Hold a gearmotor, 12 mm wide, 10 high and 24 long, flat on a 2 mm plate in a small robot, 4,000 times a year. From a datum on the plate under the gearbox's face, y inward: the shaft runs 5 mm up in a 4 mm bush 0.7 mm proud, the gearbox is open between plates from y = 0.8 to 4.1, the plate starts at y = 5.8 and has 2.3 mm holes at (±9.5, 13.5) for 2 x 10 screws from below, a 2.1 mm hole and a 2.1 x 2.8 slot at (±9.5, 18.3), which change places between the robot's two sides, and the wheel turns round the gearbox with a 21.6 mm hollow from y = 2.9 outward and a boss from y = -2. The tyre pushes up with 50 N at y = -4.7, stall torque is 0.049 N m, the wheel's direction must be set without adjustment, and pulls on the two 1.2 mm leads mustn't reach the motor.

An ABS saddle, open below, lets the plate close the channel. It is injection-moulded and parted at its foot. The channel is 12.2 x 10.1 mm and takes the torque on the motor's flat sides. Walls of 1.2 mm and a 1.7 mm roof keep the nose clear of the turning wheel by about 1 mm.

A rib between the gearbox's plates stops the motor lengthwise, and a lip with an arch for the bush stands before its face. A pocket in the roof, 0.7 mm deep, takes a 1 mm rubber pad that presses the motor down. Four small ribs keep the motor in until the screws are tight.

Two pegs, 1.7 mm long, set the wheel's direction. Tyre load tips the bracket about the saddle's inner end, at y = 17, as the feet beyond it are only 1.5 mm thick and bend. So the screws carry 50 x 21.7 / 3.5 = 310 N between them, or 155 N each. Round 6 mm of a 2 mm thread, ABS shears at about 3.14 x 2 x 6 x 20 = 750 N, so both screws hold. Their ears are 8.5 mm high and cover the screw points. Two 1 mm slots on the roof grip the leads.

The model, in CadQuery:

```python
"""Motor bracket."""

import math
import cadquery as cq

DRAFT = 1
SHUT_OFF = 4  # the lean of faces on which a mould's halves shut
MOTOR_W, MOTOR_H = 12, 10
GEAR_PLATE_T, MID_PLATE_Z = 0.8, -4.1
PILOT_D = 1.6  # for a 2 mm tapping screw
PEG_D = 2
PEG_ENTRY = 1.7
PEG_CHAMFER = 0.4
BRACKET_L, BRACKET_WALL, BRACKET_ROOF, BRACKET_LIP, BRACKET_PLAY = 17.3, 1.3, 1.8, 1, 0.1
BRACKET_RIB_W, BRACKET_RIB_H, BRACKET_SLOT, BRACKET_LEAD_IN = 6, 0.7, 4.6, 0.35
GRIP_D = 6
GRIP_SEAT = 0.8
GRIP_Y = 12.5
CLIP_X, CLIP_Y, CLIP_W, CLIP_T, CLIP_H, CLIP_SLOT = 3.5, 15, 11, 1.2, 3, 1
EAR_PITCH, EAR_D, EAR_T, EAR_Y = 19, 5, 8.5, 13.5  # the ears cover the points of their screws
FOOT_T, FOOT_PEG_Y = 1.5, 18.3
PINCH, PINCH_R, PINCH_YS = 0.04, 0.3, (10.5, 15.5)  # ribs keep the motor in the bracket until it is screwed down


def row(count, pitch):
    """Places of a row, about its middle."""
    return [(k - (count - 1) / 2) * pitch for k in range(count)]


def lean(height):
    return height * math.tan(math.radians(DRAFT))


BRACKET_NOSE_Y = -BRACKET_LIP - BRACKET_PLAY - lean(MOTOR_H)


def peg(length):
    """A locating peg that hangs from z = 0, with its draft and lead-in."""
    tip = PEG_D / 2 - lean(length) / 2
    return (
        cq.Workplane("XZ")
        .polyline([(0, 0), (0, -length), (tip - PEG_CHAMFER, -length), (tip, PEG_CHAMFER - length), (PEG_D / 2, 0)])
        .close()
        .revolve(360, (0, 0, 0), (0, 1, 0))
    )


def pilot(length):
    """The hole of a tapping screw that enters at z = 0, with its lead-in and draft."""
    r, draft = PILOT_D / 2, lean(length) / 3
    return (
        cq.Workplane("XZ")
        .polyline([(0, 0), (r + 0.35, 0), (r + draft, 0.3), (r - draft, length), (0, length)])
        .close()
        .revolve(360, (0, 0, 0), (0, 1, 0))
    )


def bracket_body():
    """The saddle before its channel is cut."""
    width, length, height = MOTOR_W + 2 * (BRACKET_PLAY + BRACKET_WALL), BRACKET_L + BRACKET_LIP, MOTOR_H + BRACKET_ROOF
    body = (
        cq.Workplane("XY", origin=(0, BRACKET_NOSE_Y + length / 2, 0))
        .rect(width, length)
        .extrude(height, taper=DRAFT / 2)
        .faces(">Z")
        .edges("|Y")
        .fillet(1)
    )
    # the open end leans, as the mould shuts on it
    end_y, slope = BRACKET_NOSE_Y + length, math.tan(math.radians(SHUT_OFF))
    waste = (
        cq.Workplane("YZ")
        .polyline([(end_y + slope, -1), (end_y + 2, -1), (end_y + 2, height + 1), (end_y - (height + 1) * slope, height + 1)])
        .close()
        .extrude(width, both=True)
    )
    return body.cut(waste)


def lip_window():
    """The arch by which the bracket's lip passes over the shaft's bush."""
    r = BRACKET_SLOT / 2
    return (
        cq.Workplane("XZ")
        .moveTo(-r - 0.3, 0)
        .lineTo(r + 0.3, 0)
        .lineTo(r, MOTOR_H / 2)
        .threePointArc((0, MOTOR_H / 2 + r), (-r, MOTOR_H / 2))
        .close()
        .extrude(2 * BRACKET_LIP)
    )


gap, sides = -MID_PLATE_Z - GEAR_PLATE_T, row(2, EAR_PITCH)
screw_hole, locating_peg = pilot(EAR_T), peg(PEG_ENTRY)

# two ears for tapping screws, each on a foot with a peg that sets the wheel's toe
ears = cq.Workplane("XY", origin=(0, EAR_Y, 0)).slot2D(EAR_PITCH + EAR_D, EAR_D).extrude(EAR_T, taper=DRAFT)
feet = (
    cq.Workplane("XY")
    .pushPoints([(x, (EAR_Y + FOOT_PEG_Y) / 2) for x in sides])
    .slot2D(FOOT_PEG_Y - EAR_Y + EAR_D, EAR_D, 90)
    .extrude(FOOT_T, taper=DRAFT)
)
bracket = bracket_body().union(ears).union(feet)
for x in sides:
    bracket = bracket.union(locating_peg.translate((x, FOOT_PEG_Y, 0)))
    bracket = bracket.cut(screw_hole.translate((x, EAR_Y, 0)))

# channel for the motor, 0.2 wider than it, which takes the torque on its flats
channel_h = MOTOR_H + BRACKET_PLAY
spread = channel_h * math.tan(math.radians(DRAFT / 2))
channel = (
    cq.Workplane("XY", origin=(0, BRACKET_L - BRACKET_PLAY, 0))
    .rect(MOTOR_W + 2 * (BRACKET_PLAY + spread), 2 * (BRACKET_L + spread))
    .extrude(channel_h, taper=DRAFT / 2)
)
bracket = (
    bracket.cut(channel)
    .edges("|Y")
    .filter(lambda e: MOTOR_H < e.Center().z < MOTOR_H + 2 * BRACKET_PLAY)
    .fillet(0.5)
)
lead_in = (
    cq.Workplane("XY", origin=(0, BRACKET_L - BRACKET_LEAD_IN, 0))
    .rect(MOTOR_W + 2 * (BRACKET_PLAY + BRACKET_LEAD_IN), 2 * BRACKET_L)
    .extrude(1, taper=30)
)
bracket = bracket.cut(lead_in).cut(lip_window())

# a rib between the gearbox's plates stops the motor along its axis
rib = (
    cq.Workplane("YX", origin=(0, GEAR_PLATE_T + gap / 2, MOTOR_H + BRACKET_PLAY))
    .rect(gap - 2 * BRACKET_PLAY, BRACKET_RIB_W)
    .extrude(BRACKET_RIB_H, taper=15)
)
bracket = bracket.union(rib)

# seat of the pad that presses the can onto the plate once the feet are screwed down
seat = (
    cq.Workplane("XY", origin=(0, GRIP_Y + GRIP_D / 2, MOTOR_H))
    .slot2D(2 * GRIP_D + 0.4, GRIP_D + 0.4, 90)
    .extrude(GRIP_SEAT, taper=DRAFT)
)
bracket = bracket.cut(seat)

# two slots pinch the motor's leads, so that a pull doesn't reach its tags
clip_profile = (
    cq.Sketch()
    .rect(CLIP_W, CLIP_T)
    .push([(CLIP_X, 0), (-CLIP_X, 0)])
    .rect(CLIP_SLOT, CLIP_T, mode="s")
)
clip = (
    cq.Workplane("XY", origin=(0, CLIP_Y, MOTOR_H + BRACKET_ROOF))
    .placeSketch(clip_profile)
    .extrude(CLIP_H, taper=DRAFT / 2)
)
bracket = bracket.union(clip)

# four tapered ribs pinch the can's sides
for x in row(2, MOTOR_W + 2 * (PINCH_R - PINCH)):
    for y in PINCH_YS:
        pinch_rib = cq.Solid.makeCone(PINCH_R - 0.1, PINCH_R + 0.1, MOTOR_H - 1, pnt=cq.Vector(x, y, 0.5))
        bracket = bracket.union(cq.Workplane(obj=pinch_rib))

result = bracket
```
